On a tow winch, a 14 mm cable runs between two upright plastic rollers that steer it along the drum. Each roller is 99 mm long with a 26 mm bore, and needs a fixed journal to turn on. An M16 bolt passes down the middle and clamps the journal between an aluminium block below and a steel tie above. From a full drum the cable crosses 75 mm above the block and presses sideways with up to 1.6 kN; from a bare drum it crosses 51 mm above and presses with up to 1.9 kN. Sea spray reaches everything, and there is no greasing. Eight journals are needed a year.

The bolt must be tight while the roller stays free, so the journal has to be longer than the roller. A sleeve 100 mm long takes the clamping force and leaves the 99 mm roller 1 mm of end play.

Stock tube of 25 mm outside diameter with a 4 mm wall fits both neighbours. The roller's bore has 1 mm of clearance on it, and its own 17 mm bore passes the M16 bolt. Nothing needs turning: the tube is sawn to length and passivated.

Stainless steel 316 resists the spray and gives the dry plastic a hard surface to run on. Taken alone as a cantilever from the block, the sleeve carries at most 1.6 kN × 75 mm = 120 N m. Its section modulus is 1,206 mm³, so the bending stress is 100 N/mm², about half of the steel's yield of 205 N/mm². The tie shares the push with the other roller's sleeve: even as a plain link it brings the moment down to 69 N m and the bending stress to 58 N/mm², as long as the bolt stays tight.

The bolt's clamping force comes on top, over the sleeve's section of 264 mm². At 25 kN it adds 95 N/mm², which makes 153 N/mm² in all and keeps the sleeve's foot pressed shut all round. At about 45 kN, which a stainless M16 can bear, it would add 170 N/mm² and take the sleeve past its yield. So the bolt is tightened to 80 N m, which gives about 25 kN, and no further.

CAD program (CadQuery, mm):

```python
"""Guide sleeve."""

import cadquery as cq

GUIDE_SLEEVE = (25, 4)
GUIDE_L = 100

size, wall = GUIDE_SLEEVE
length = GUIDE_L

result = cq.Workplane("XY").circle(size / 2).circle(size / 2 - wall).extrude(length)
```
